This piece joins the elbow end of a bench robot's forearm to its hand, and the hand's motor and leads lie inside it.

Datum: the root housing's end face, z = 0, with z towards the hand.

- Root housing: 70 mm outside, socket 62.2 mm, more than 10 mm deep. Twelve countersunk M4 holes stand round it at 30°, at z = −5.
- Hand: its shoulder bears at z = 97. Its spigot is 49.96 mm across and reaches back to z = 87, with twelve radial M2.5 threads at z = 92. A plate 49.8 mm across continues to z = 84.5.
- Inside, a motor reaches 23.75 mm from the axis between z = 38 and the plate.
- The outside must pass a 75 mm opening.
- Worst load: 100 N sideways at z = 203.5.
- Indoor use, handled by people; it should not mark or corrode.
- 50 a year.

The knock gives 20 N m at the root. A 54 mm tube with a 51.5 mm bore has a section modulus of 2,670 mm³, so the stress is under 8 MPa. Size is therefore set by the motor, which keeps 2 mm of clearance inside the bore, and 1.25 mm at the inner edge of the hand seat.

I turn it in one piece from thick-walled 6061 tube and anodise it. Spigot, collar and hand seat then share one axis without a welded or bonded joint.

At the root, a 61.9 mm spigot enters the socket by 10 mm. Its wall is 5.2 mm, enough for M4 threads. A 70 mm collar, 4 mm wide, bears on the housing's face and continues its outline; a 2 mm radius leads into the tube.

At the hand, the bore narrows to 50 mm for the last 13 mm, which covers both spigot and plate. The wall there is 2 mm, so the M2.5 heads can be sunk flush.

The part in CadQuery (millimetres):

```python
"""Forearm tube."""

import cadquery as cq

ROOT_NECK = 56.5
FOREARM = 153.5  # elbow to the end of the forearm tube
SHELL_D = 70
SPIGOT_D, SPIGOT_LENGTH = 62, 10
RING_SCREWS, RING_SCREW_INSET = 12, 5
COLLAR_WIDTH, COLLAR_EDGE, COLLAR_BLEND = 4, 2, 2
FORE_TUBE_D, FORE_TUBE_BORE, TOOL_SEAT_D, TOOL_SEAT_LENGTH = 54, 51.5, 50, 13
FORE_TUBE_LENGTH = FOREARM - ROOT_NECK
TOOL_HEAD_R = 26.9
SPIGOT_FIT = SPIGOT_D - 0.1
CLEAR = {1.6: 1.8, 2: 2.4, 2.5: 2.9, 3: 3.4, 4: 4.5, 5: 5.5}
SUNK_CONE = {2: 4.4, 2.5: 5.5, 4: 8.4}  # across the cone, carried on to the head's top; the head is 1.2, 1.5 and 2.2 high


def radial(tool, r, z):
    """Copies of a tool, which points outward along +x, round the tube."""
    return (
        cq.Workplane("XY", origin=(0, 0, z))
        .polarArray(r, 0, 360, RING_SCREWS)
        .eachpoint(lambda loc: tool.val().moved(loc), True)
    )


def chamfered(section):
    """The corners of a section given as (diameter, z) or (diameter, z, chamfer), as (radius, z)."""
    corners, out = [cq.Vector(p[0] / 2, p[1]) for p in section], []
    for k, corner in enumerate(corners):
        if len(section[k]) < 3:
            out.append(corner)
        else:
            out += [corner + (other - corner).normalized() * section[k][2] for other in (corners[k - 1], corners[(k + 1) % len(corners)])]
    return [(p.x, p.y) for p in out]


def countersunk(size, depth):
    """The origin is the top of the screw's head. The cone runs out in the surface."""
    cone, hole = SUNK_CONE[size], CLEAR[size]
    mouth = cone + 0.5
    return (
        cq.Workplane("XY")
        .polyline([
            (-depth, 0), (-depth, hole / 2), ((hole - cone) / 2, hole / 2),
            ((mouth - cone) / 2, mouth / 2), (2, mouth / 2), (2, 0),
        ])
        .close()
        .revolve(360, (0, 0, 0), (1, 0, 0))
        .rotate((0, 0, 0), (1, 0, 0), 45)
    )


def collared_end(d, bore):
    """Spigot and collar of a tube; z = 0 is the housing's face."""
    return [(bore, -SPIGOT_LENGTH, 0.5), (SPIGOT_FIT, -SPIGOT_LENGTH, 0.8), (SPIGOT_FIT, 0), (SHELL_D, 0, 0.3), (SHELL_D, COLLAR_WIDTH), (d, COLLAR_WIDTH)]


def round_collar(tube, d, z):
    def at(size):
        return lambda e: abs(e.radius() - size / 2) + abs(e.Center().z - z) < 0.01

    tube = tube.edges("%CIRCLE").filter(at(SHELL_D)).fillet(COLLAR_EDGE)
    return tube.edges("%CIRCLE").filter(at(d)).fillet(COLLAR_BLEND)


RING_THREAD = 4, 6.5  # M4, through the spigot's wall
FORE_TUBE = collared_end(FORE_TUBE_D, FORE_TUBE_BORE) + [(FORE_TUBE_D, FORE_TUBE_LENGTH, 0.2), (TOOL_SEAT_D, FORE_TUBE_LENGTH, 0.4),
                                                         (TOOL_SEAT_D, FORE_TUBE_LENGTH - TOOL_SEAT_LENGTH), (FORE_TUBE_BORE, FORE_TUBE_LENGTH - TOOL_SEAT_LENGTH - 2)]

thread_d, thread_depth = RING_THREAD
thread = cq.Workplane("YZ").circle(thread_d / 2).extrude(-thread_depth)
FORE_TUBE_THREADS = radial(thread, SPIGOT_D / 2, -RING_SCREW_INSET)
TOOL_HEADS = radial(countersunk(2.5, 3), TOOL_HEAD_R, FORE_TUBE_LENGTH - RING_SCREW_INSET)

tube = cq.Workplane("XZ").polyline(chamfered(FORE_TUBE)).close().revolve(360, (0, 0, 0), (0, 1, 0))
tube = round_collar(tube, FORE_TUBE_D, COLLAR_WIDTH)

result = tube.cut(FORE_TUBE_THREADS).cut(TOOL_HEADS)
```
